Each of two such bars joins a pair of landing legs to a drone's plywood body. Heights count from the face where the legs bear, y from the middle. Two side frames, 3 mm thick and centred at y = ±52, have notches 12.8 mm wide that are closed at a height of 18 mm. The legs end in 3 mm tabs, reaching from y = 5 to 35 on both sides, with M4 screws from below at y = 11.5 and 24.5. The belly skin lies 3 to 8 mm above the tabs and has an opening 15 mm wide from y = 3.5 to 37.5 on each side. From there out to the frames it climbs, and under the ends of the rear bar its inner face reaches a height of about 12.7 mm. When one side lands first, a leg pushes up with 176 N at y = 181. The yearly need is 240.

A leg acts on this bar with a long lever, and its screws need deep threads, so the bar is milled from 6061-T6. It is 107 mm long and 12 mm wide, and lies in both notches with its top at 18 mm.

Two feet, from y = 5 to 36, come down through the skin's openings to meet the tabs. M4 threads go 12 mm into them. Between the feet the underside rises to 9 mm, which clears the strip of skin left there. Outside them it rises to 13 mm, over the skin again.

With 176 N on one leg, the near frame bears 394 N. The 5 mm deep end then sees 394 x 16 / 50 = 126 MPa. The far frame holds its end up with 218 N, through the bond in the notch, which gives 77 MPa in the 9 mm middle. Both are well below the yield of about 240 MPa. Every step faces up or down, so two vice settings finish the bar.

The part in build123d (millimetres):

```python
"""Gear bar. Lies in the side frames' notches; the legs' tabs are screwed to its two feet at z = 0."""

from build123d import *

SIDES = (-1, 1)
PLY = 3
FRAME_Y = 52
TAB_Y, GEAR_SCREWS, BAR_W, BAR_FOOT, BAR_KEEL, BAR_SHOULDER, BAR_H = 5, (11.5, 24.5), 12, 36, 9, 13, 18
LOW = (Align.CENTER, Align.CENTER, Align.MIN)
CUT = Mode.SUBTRACT


def patch(x0, x1, y0, y1, radius=0):
    with BuildSketch() as shape:
        with Locations(((x0 + x1) / 2, (y0 + y1) / 2)):
            RectangleRounded(abs(x1 - x0), abs(y1 - y0), radius) if radius else Rectangle(abs(x1 - x0), abs(y1 - y0))
    return shape.sketch


BAR_L, BAR_THREAD = 2 * FRAME_Y + PLY, 12

with BuildPart() as bar:
    with BuildSketch(Plane.YZ):
        add(patch(-BAR_L / 2, BAR_L / 2, BAR_SHOULDER, BAR_H))
        add(patch(-TAB_Y, TAB_Y, BAR_KEEL, BAR_H))
        for side in SIDES:
            add(patch(side * TAB_Y, side * BAR_FOOT, 0, BAR_H))
    extrude(amount=BAR_W / 2, both=True)
    with Locations(*[(0, side * y) for side in SIDES for y in GEAR_SCREWS]):
        Cylinder(2, BAR_THREAD, align=LOW, mode=CUT)
        Cylinder(1.65, 40, mode=CUT)

result = bar.part
```
